This is the floor of a 450 kg electrical cabinet. It ties four corner posts together and passes their load to feet or castors. 1,000 a year, indoors.

Positions are x from the centre line and y from the front edge, in mm.

- Posts: U-sections 46 square at the corners. Their outer webs lap the floor's sides, 593.6 apart; overall depth is 976.
- Levelling feet: M16 weld nuts, whose spigots fit an 18.8 hole, at x ±270, y 22 and 954.
- Castors: M12 stems at x ±245, y 150 and 740, through cross beams below.
- Inner cage: 340 kg loaded, standing at x ±221, y 71 and 676; held by M5 screws at x ±170, y 73 and 674.
- Cable plate: 440 x 160, centred at y 865, M4 screws at x ±210, y 795 and 935. Three 63 mm cable holes at x 0 and ±120 must stay clear.
- Door stay: 6 mm pin at x 150, y 21.
- Top face 80 above the floor; nothing lower than 35.

The hard case is the cabinet on its four feet, with the rear of the cage standing far from any of them. Each side then sees about 175 N·m.

I fold a pan from 3 mm DC01 steel with 40 mm flanges all round. One flange with 80 mm of floor has a section modulus of about 1,340 mm³, so the stress is 130 MPa, just under the 140 MPa that the steel surely bears. The flange ends 40 mm above the ground.

The corners stay open, which saves a forming tool. The feet sit inside the posts' outline, 20 to 27 mm from three post walls, so their load has a short way to go.

The cage and cable plate screws go into drawn and tapped collars, 4.5 mm deep in all, so nobody has to hold a nut underneath. A 400 x 120 window clears the three cable holes. The blank is punched and folded, then powder coated after welding.

The part in CadQuery (millimetres):

```python
"""Base."""

import cadquery as cq

WIDTH = 600
DEPTH = 976
SKIN_T = 1.2
FRAME_T = 2
BASE_T = 3
COLLAR = {1.5: 1.3, 2: 1.5, 3: 1.5}  # height of a tapped collar, by thickness
WELD_NUT_HOLE = {12: 14.8, 16: 18.8}  # takes the spigot of a weld nut to DIN 929, by thread
FRAME_X = WIDTH / 2 - SKIN_T
POST = 46
BASE_H = 40
CORNERS = [(x, y) for x in (-270, 270) for y in (22, DEPTH - 22)]
CASTOR_X = (-245, 245)
CASTOR_Y = (150, 740)
CASTORS = [(x, y) for x in CASTOR_X for y in CASTOR_Y]
ENTRY_Y = 865
ENTRY_W = 400
ENTRY_L = 120
ENTRY_SCREWS = [(x * (ENTRY_W / 2 + 10), y * (ENTRY_L / 2 + 10)) for x in (-1, 1) for y in (-1, 1)]
RACK_Y = POST
CAGE_L = 655
UPRIGHT_LEG = 50
CAGE_FOOT_X = 170
BACK_Y = RACK_Y + CAGE_L
CAGE_FOOT_Y = (RACK_Y + UPRIGHT_LEG / 2 + 2, BACK_Y - UPRIGHT_LEG / 2 - 2)
STAY_AT = (150, 21)
PIN_D = 6


def channel(plane, w, h, t, r, length):
    """A bent U, w wide outside, with its back on 0 and its legs reaching down to -h."""
    x, bend = w / 2, r + t
    return (
        cq.Workplane(plane)
        .moveTo(-x, -h)
        .lineTo(-x, -bend)
        .tangentArcPoint((-x + bend, 0), relative=False)
        .lineTo(x - bend, 0)
        .tangentArcPoint((x, -bend), relative=False)
        .lineTo(x, -h)
        .lineTo(x - t, -h)
        .lineTo(x - t, -bend)
        .tangentArcPoint((x - bend, -t), relative=False)
        .lineTo(-x + bend, -t)
        .tangentArcPoint((-x + t, -bend), relative=False)
        .lineTo(-x + t, -h)
        .close()
        .extrude(length / 2, both=True)
    )


def pan(w, l, h, t, r):
    """A sheet with its top on z = 0, four flanges down and open corners."""
    sides = channel("XZ", w, h, t, r, l - 2 * (r + t))
    ends = channel("YZ", l, h, t, r, w - 2 * (r + t))
    return sides.union(ends)


def holes(body, points, d, depth):
    return body.cut(cq.Workplane("XY").pushPoints(points).circle(d / 2).extrude(-depth))


def collars(body, points, d, t):
    """Drawn and tapped collars, from points on the sheet's plain side."""
    height = t + COLLAR[t]
    body = body.union(cq.Workplane("XY").pushPoints(points).circle((d + t) / 2).extrude(-height))
    return holes(body, points, d, height)


def make_deck(t, h):
    deck = pan(2 * (FRAME_X - FRAME_T), DEPTH, h, t, t).translate((0, DEPTH / 2, 0))
    deck = deck.cut(cq.Workplane("XY").center(0, ENTRY_Y).rect(ENTRY_W, ENTRY_L).extrude(-t))
    return collars(deck, [(x, ENTRY_Y + y) for x, y in ENTRY_SCREWS], 4, t)


base = make_deck(BASE_T, BASE_H)
base = holes(base, CORNERS, WELD_NUT_HOLE[16], BASE_T)
base = holes(base, CASTORS, 13, BASE_T)
base = holes(base, [STAY_AT], PIN_D + 0.2, BASE_T)
base = collars(base, [(x, y) for x in (-CAGE_FOOT_X, CAGE_FOOT_X) for y in CAGE_FOOT_Y], 5, BASE_T)

result = base
```
